Two hoods on our truck are each held open by a gas spring of 400 N. Its upper stud is of stainless steel 304, 16 in diameter, and would sit on the hood's side cheek, which is only 2 mm steel sheet and would buckle or tear there.

We need something between stud and cheek. The stud's foot must stand 15 inboard of the cheek's inner face, in line with the spring's lower stud. The spring's centreline runs another 16 further in. The cheek is flat around the stud for 60 in every direction. The hood is painted after assembly of its sheet parts and is opened daily. 40 a year.

The spring pushes 31 off the cheek, so besides 400 N the sheet gets 400 × 0.031 = 12.4 N m of bending. A 16 mm stud welded straight to it would put that into a tiny patch.

A block 50 × 80 spreads it. Over the 80 mm height the bending becomes a pair of forces of about 155 N, at the welds along the upper and lower edges. With the hood open the spring pushes across the block instead, so over its 50 mm width the pair grows to about 250 N.

The thickness is the 15 mm that the stud has to stand in. So it is one piece of S235 plate of that thickness, laser cut and welded to cheek and stud. The stud is stainless, so its weld takes 309L filler; plain steel wire could leave it brittle. It needs no holes and no machining, and it is painted with the hood.

The part in OpenSCAD (millimetres):

```openscad
// Hood boss. It lies on the cheek's inner face at z = 0 and the stud stands on its other face; y points up when the hood is shut.

$fn = 96;

CABINET_X = 158;
STRUT_X = 173;

translate([-25, -40, 0])
    cube([50, 80, STRUT_X - CABINET_X]);
```
